All plugs of a rental robot enter through one panel at the back of its base, and are pulled and pushed at every change of site. Seen from behind, from the centreline and the base's underside, M4 threads stand at 54.5 mm to each side, at heights 9 and 133. Another part's edge begins at height 142. The panel must take two flanged connectors (24 mm body, 36 mm flange, M3 on a 28 mm square), four M12 air couplings with 14 mm hexagons, an upright 15-pole D-sub, and a 20 mm round socket with a 24 mm head. Inside, it carries a battery board with holes 26 mm apart across and 52 mm up, and an M4 earth stud. The opening behind is 92 mm wide and begins at height 14. Plan for 600 a year, in dry halls.

Eight openings for connectors, couplings and sockets in several shapes call for laser cutting, with no tools to pay for. The panel is flat DC01, 2 mm thick, 122 mm wide and 139 mm high, so it ends 1 mm under the part above.

The heavy connectors sit lowest, at height 33 and 21 mm to each side, with 6 mm between their flanges. The air couplings form a column on the left at 20 mm pitch, which leaves 6 mm between their hexagons for a wrench. D-sub and round socket stand on the right. The D-sub goes in from outside: behind its flange it measures about 27.5 by 10.7 mm, so an opening of 27 by 10 would stop it. The opening is 28.2 by 11.4 mm, which leaves 0.35 mm all round. It stands 23 mm from the centreline, which leaves 6.3 mm from its edge to the centre of the nearest clinched standoff. That standoff needs about 6 mm, and at 22 mm from the centreline it would have 5.4.

Clinched nuts and standoffs hold the flanged connectors and the battery board, and the board comes out with the panel. The couplings and the other sockets have loose nuts, tightened before the panel goes on. The holes for the clinched nuts and standoffs are drilled, because they need a closer size than the laser gives. The panel is powder coated, with the clinched parts and the earth point masked so that the earth has bare metal.

The model, in build123d:

```python
"""Rear panel, lying on its inner face at z = 0. Seen from behind, x runs to the right from the centreline and y up from the base's underside;
the places listed below count to the left, and on_panel turns them round."""

import math
from collections import namedtuple
from build123d import *

LEAD_IN = 0.5
Thread = namedtuple("Thread", "pitch clear head key sink")  # clearance hole, ISO 4762 head and key, counterbore
METRIC = {3: Thread(0.5, 3.4, 5.5, 2.5, 6.5), 4: Thread(0.7, 4.5, 7, 3, 8), 5: Thread(0.8, 5.5, 8.5, 4, 10), 6: Thread(1, 6.6, 10, 5, 11),
          8: Thread(1.25, 9, 13, 6, 15), 10: Thread(1.5, 11, 16, 8, 18), 32: Thread(1.5, 32.4, None, None, None)}
CLINCH = {3: (4.2, 6.3, 1.5), 4: (5.4, 7.9, 2)}  # self-clinching nuts: hole, across, high
STANDOFF_HOLE = 4.2
BACK_SCREW_Y = 54.5
PANEL_SCREW_Z = (133, 9)
FLANGE_HALF = 61
PANEL_T, PANEL_Z = 2, (2, 141)
PANEL_AIR, PANEL_DSUB, PANEL_ROUND, PANEL_MAINS = [(26, z) for z in (120, 100, 80, 60)], (-23, 99), (-20, 65), (21, 33)
PANEL_EARTH = (1, 70)
RECEPTACLE_PITCH = 28
RECEPTACLE_D = 24
DSub = namedtuple("DSub", "flange pitch body")  # IEC 60807; the body behind the flange goes through the panel
DSUB_15 = DSub(39.2, 33.3, 27.5)
DSUB_BODY_W, DSUB_PLAY = 10.7, 0.7
JACK_M = 3
JACK_HOLE = JACK_M + 0.2
Panel = namedtuple("Panel", "thread pitch head high rear nut nut_h")  # what goes through a panel and is held by a nut
AIR_UNION, ROUND_SOCKET = Panel(12, 1, 14, 10, 18, 14, 3), Panel(20, 1, 24, 10, 10, 23, 3)
BATTERY_PITCH = (52, 26)
BATTERY_AT = (1, 109)
UP = (0, 0, 1)
DOWN = (0, 0, -1)


def tan(angle):
    return math.tan(math.radians(angle))


def corners(width, height, centre=(0, 0)):
    return [(centre[0] + a * width / 2, centre[1] + b * height / 2) for a in (1, -1) for b in (1, -1)]


def level(points, z):
    return [(x, y, z) for x, y in points]


def turned(profile, rounds=(), chamfers=()):
    """A solid of revolution about z from (radius, z) corners; rounds: (corner, radius) pairs; chamfers: corners that get a lead-in."""
    with BuildPart() as body:
        with BuildSketch(Plane.XZ) as half:
            Polygon(*profile, align=None)
            for corner, radius in rounds:
                fillet(half.vertices().sort_by_distance((*corner, 0))[0], radius)
            for corner in chamfers:
                chamfer(half.vertices().sort_by_distance((*corner, 0))[0], LEAD_IN)
        revolve(axis=Axis.Z)
    return body.part


Holes = namedtuple("Holes", "at way d deep kind through sink fine", defaults=("drill", False, None, None))


def pitch_of(holes):
    return holes.fine or METRIC[holes.d].pitch


def passing(at, way, m, wall, sink=0):
    """Clearance holes for screws, counterbored so deep."""
    return Holes(at, way, METRIC[m].clear, wall, "drill", True, (METRIC[m].sink, sink) if sink else None)


def pilot_hole(holes):
    """Diameter and depth that are drilled before a tap or reamer."""
    if holes.kind == "tap":
        pitch = pitch_of(holes)
        return round(holes.d - pitch + 0.001, 1), holes.deep + 3 * pitch
    return (round(holes.d - 0.2, 1), holes.deep + 1) if holes.kind == "ream" else (holes.d, holes.deep)


def hole_room(holes):
    r, (core, deep) = holes.d / 2, pilot_hole(holes)
    mouth = [(r, 0)]
    if holes.sink:
        wide, sunk = holes.sink[0] / 2, holes.sink[1]
        mouth = [(wide, 0), (wide, -sunk), (r, -sunk)] if sunk else [(wide, 0), (r, r - wide)]
    floor = [(0, -holes.deep)]
    if not holes.through:  # the drill's point
        floor = [(core / 2, -holes.deep), (core / 2, -deep)] * (deep > holes.deep) + [(0, -deep - core / 2 * tan(20))]
    return turned([(0, 0), *mouth, (r, -holes.deep), *floor])


def mouths(holes, lift=0):
    """A place on each hole, z out of it, where a screw's head bears."""
    way = Vector(holes.way)
    return [Location(Plane(Vector(at) + way * ((holes.sink and holes.sink[1] or 0) - lift), z_dir=-way)) for at in holes.at]


def drill(*groups):
    """Cuts groups of holes into the part that is being built."""
    for holes in groups:
        room = hole_room(holes)
        add([room.moved(place) for place in mouths(holes._replace(sink=None))], mode=Mode.SUBTRACT)


PANEL_SCREWS = [(y, z) for z in PANEL_SCREW_Z for y in (BACK_SCREW_Y, -BACK_SCREW_Y)]


def on_panel(at, turn=0):
    return Location((-at[0], at[1], PANEL_T), turn)


def receptacle_places():
    """Motor power and brakes on the left, encoders on the right, seen from behind."""
    return [on_panel((side * PANEL_MAINS[0], PANEL_MAINS[1])) for side in (1, -1)]


def dsub_screws(dsub, place):
    return [tuple((place * Pos(side * dsub.pitch / 2, 0)).position) for side in (1, -1)]


def dsub_cutout(dsub):
    with BuildSketch() as cutout:
        RectangleRounded(dsub.body + DSUB_PLAY, DSUB_BODY_W + DSUB_PLAY, 2)
    return cutout.face()


PANEL_BOLTS = passing([(-y, z, PANEL_T) for y, z in PANEL_SCREWS], DOWN, 4, PANEL_T)
RECEPTACLE_SCREWS = [at for place in receptacle_places() for at in level(corners(RECEPTACLE_PITCH, RECEPTACLE_PITCH, tuple(place.position)), PANEL_T)]
PANEL_CLINCH = Holes(RECEPTACLE_SCREWS, DOWN, CLINCH[3][0], PANEL_T, "drill", True)
PANEL_JACKS = Holes(dsub_screws(DSUB_15, on_panel(PANEL_DSUB, 90)), DOWN, JACK_HOLE, PANEL_T, "drill", True)
PANEL_STANDOFFS = Holes([tuple(on_panel(at).position) for at in corners(*BATTERY_PITCH[::-1], BATTERY_AT)], DOWN, STANDOFF_HOLE, PANEL_T, "drill", True)
PANEL_STUD = Holes([tuple(on_panel(PANEL_EARTH).position)], DOWN, 4, PANEL_T, "drill", True)


def panel_flat():
    with BuildSketch() as flat:
        with Locations((0, sum(PANEL_Z) / 2)):
            RectangleRounded(2 * FLANGE_HALF, PANEL_Z[1] - PANEL_Z[0], 3)
        for places, d in (([on_panel(at) for at in PANEL_AIR], AIR_UNION.thread), ([on_panel(PANEL_ROUND)], ROUND_SOCKET.thread), (receptacle_places(), RECEPTACLE_D)):
            with Locations(*[tuple(place.position)[:2] for place in places]):
                Circle(d / 2 + 0.15, mode=Mode.SUBTRACT)
        with Locations(Pos(0, 0, -PANEL_T) * on_panel(PANEL_DSUB, 90)):
            add(dsub_cutout(DSUB_15), mode=Mode.SUBTRACT)
    return flat.face()


with BuildPart() as panel:
    extrude(panel_flat(), PANEL_T, dir=UP)
    drill(PANEL_BOLTS, PANEL_CLINCH, PANEL_JACKS, PANEL_STANDOFFS, PANEL_STUD)

result = panel.part
```
